This part holds a small gear motor down on a circuit board in a teaching robot and keeps dirt out of its open gears. Take the datum on the board's top under the gearbox's front face, with the shaft pointing forwards, 5 mm up. The gearbox is 12 mm wide, 10 high and 9 long; behind it the can, 12 mm round with flats 10 apart, brings the length to 24, where a small upright board with the terminals must stay free. A 4 mm bush stands 1.2 mm out at the front, and the wheel begins at 1.7 mm. The board has 2.2 mm holes 12 mm behind the datum and 9 to each side; 5.5 mm nuts may stand 3.5 behind and 12 to either side. The stalled motor twists with 0.06 N m, and the wheel carries 1.3 N. We need 40,000 a year.

I am given no fixing holes on the motor, so the cover has to clamp it. I make the room inside 9.85 mm high for a 10 mm motor: the roof lands on the motor while the foot is still 0.15 mm off the board, and the screws pull it tight.

Two ears, 8 mm wide and 4 high, stand over the board's holes. Their 1.6 mm pilots take 2 mm thread-forming screws from below. The stall torque puts 0.06/0.018 = 3.3 N on each, which is little for ABS.

Injection moulding suits 40,000 a year, and I shape the cover for a plain two-part mould. The roof and sides are about 1.2 mm thick and the front wall 1.0, with 1 degree of draft. The bush sits in a slot that is open downwards, so it needs no side core. The rear end is open, stops short of the terminal board, and leans 3 degrees so that the mould's halves can shut on each other there.

CAD program (FreeCAD, mm):

```python
"""Motor cover. Origin on its foot under the gearbox's front; x along the shaft."""

import FreeCAD as App
import Part
from FreeCAD import Vector
from math import radians, tan

SIDES = (1, -1)  # left, right
DRAFT = 1  # of the mouldings, degrees
SLOPE = tan(radians(DRAFT))
M2_CLEAR = 2.2
MOTOR_X, MOTOR_W, MOTOR_H = 38.5, 12, 10
GEARBOX_L = 9
BUSH_D = 4
COVER_L, COVER_WALL, COVER_PLAY = 23.5, 1.2, 0.15
COVER_NIP = 0.15  # the cover bears on the motor with its foot this far off the board, so that its screws clamp the motor
ROOM_H = MOTOR_H - COVER_NIP
COVER_END_LEAN = 3  # degrees, of the cover's open end, in whose plane the mould's halves shut on each other
EAR_X, EAR_Y, EAR_D, EAR_H = 26.5, 9, 8, 4
EAR_PILOT, EAR_LEAD_IN = 1.6, 0.4  # for a 2 mm thread-forming screw


def mirrored(half):
    """The whole outline from its half on +x."""
    return [*half, *((-x, *rest) for x, *rest in reversed(half))]


def prism(points, run):
    """The closed outline through the points, extruded by run."""
    return Part.Face(Part.makePolygon([*points, points[0]])).extrude(run)


def along_x(outline, start, end):
    """An outline in y and z, extruded between two x."""
    return prism([Vector(start, y, z) for y, z in outline], Vector(end - start, 0, 0))


def along_y(outline, reach):
    """An outline in x and z, extruded by reach to both sides."""
    return prism([Vector(x, -reach, z) for x, z in outline], Vector(0, 2 * reach, 0))


def cover_room(start, end, corner):
    """The room for the motor between two x, open below; corner fills the angles beside the can."""
    y = MOTOR_W / 2 + COVER_PLAY
    half = [(y + (ROOM_H + 1) * SLOPE, -1), (y + corner * SLOPE, ROOM_H - corner), (y - corner, ROOM_H)]
    return along_x(mirrored(half), start, end)


def cover_inside(reach):
    """All that the mould's core forms, running out by reach at both ends."""
    r, axis = BUSH_D / 2 + COVER_PLAY, ROOM_H - MOTOR_H / 2

    # pocket of the gearbox
    y, spread = MOTOR_W / 2 + COVER_PLAY, (ROOM_H + 1) * SLOPE
    back, front = -GEARBOX_L - COVER_PLAY, COVER_PLAY
    pocket = along_x(mirrored([(y + spread, -1), (y, ROOM_H)]), back - 1, front + 1).common(
        along_y([(back - spread, -1), (front + spread, -1), (front, ROOM_H), (back, ROOM_H)], y + 1)
    )

    room = cover_room(-COVER_L - reach, -GEARBOX_L / 2, 2.2)

    # slot for the bush
    foot_left, foot_right = Vector(-1, r + 0.3, -1), Vector(-1, -r - 0.3, -1)
    left, top, right = Vector(-1, r, axis), Vector(-1, 0, axis + r), Vector(-1, -r, axis)
    outline = Part.Wire([
        Part.LineSegment(foot_left, left).toShape(),
        Part.Arc(left, top, right).toShape(),
        Part.LineSegment(right, foot_right).toShape(),
        Part.LineSegment(foot_right, foot_left).toShape(),
    ])
    slot = Part.Face(outline).extrude(Vector(reach + 1 + COVER_WALL, 0, 0))

    return pocket.fuse([room, slot]).removeSplitter()


def cover_pilots():
    """The holes in the ears, with a lead-in for the screws that come from below."""
    pilots = []
    for s in SIDES:
        x, y = EAR_X - MOTOR_X, s * EAR_Y
        lead_in = Part.makeCone(M2_CLEAR / 2, EAR_PILOT / 2, EAR_LEAD_IN, Vector(x, y, 0))
        hole = Part.makeCylinder(EAR_PILOT / 2, EAR_H - EAR_LEAD_IN, Vector(x, y, EAR_LEAD_IN))
        pilots.append(lead_in.fuse(hole))
    return pilots


def cover_ears():
    """Both ears in one drafted slab with round ends."""
    x, r = EAR_X - MOTOR_X, EAR_D / 2
    r_top = r - EAR_H * SLOPE
    slab = along_y([(x - r, 0), (x + r, 0), (x + r_top, EAR_H), (x - r_top, EAR_H)], EAR_Y)
    left = Part.makeCone(r, r_top, EAR_H, Vector(x, EAR_Y, 0), Vector(0, 0, 1), 180)
    right = left.rotated(Vector(x, 0, 0), Vector(0, 0, 1), 180)
    return slab.fuse([left, right]).removeSplitter()


front, half = COVER_WALL + COVER_PLAY, MOTOR_W / 2 + COVER_PLAY + COVER_WALL + 0.2
height = ROOM_H + COVER_WALL

cover = along_x(mirrored([(half, 0), (half - height * SLOPE, height)]), -COVER_L - 1, front + 1)
top_edges = [e for e in cover.Edges if e.CenterOfMass.z > height - 0.01 and e.BoundBox.XLength > 1]
cover = cover.makeFillet(0.6, top_edges)

# the drafted front and the leaning open end
side = [
    (-COVER_L, 0),
    (front, 0),
    (front - height * SLOPE, height),
    (-COVER_L + height * tan(radians(COVER_END_LEAN)), height),
]
cover = cover.common(along_y(side, half + 1))

cover = cover.fuse(cover_ears()).removeSplitter()
cover = cover.cut([cover_inside(1), *cover_pilots()]).removeSplitter()

result = cover
Part.show(result)
```
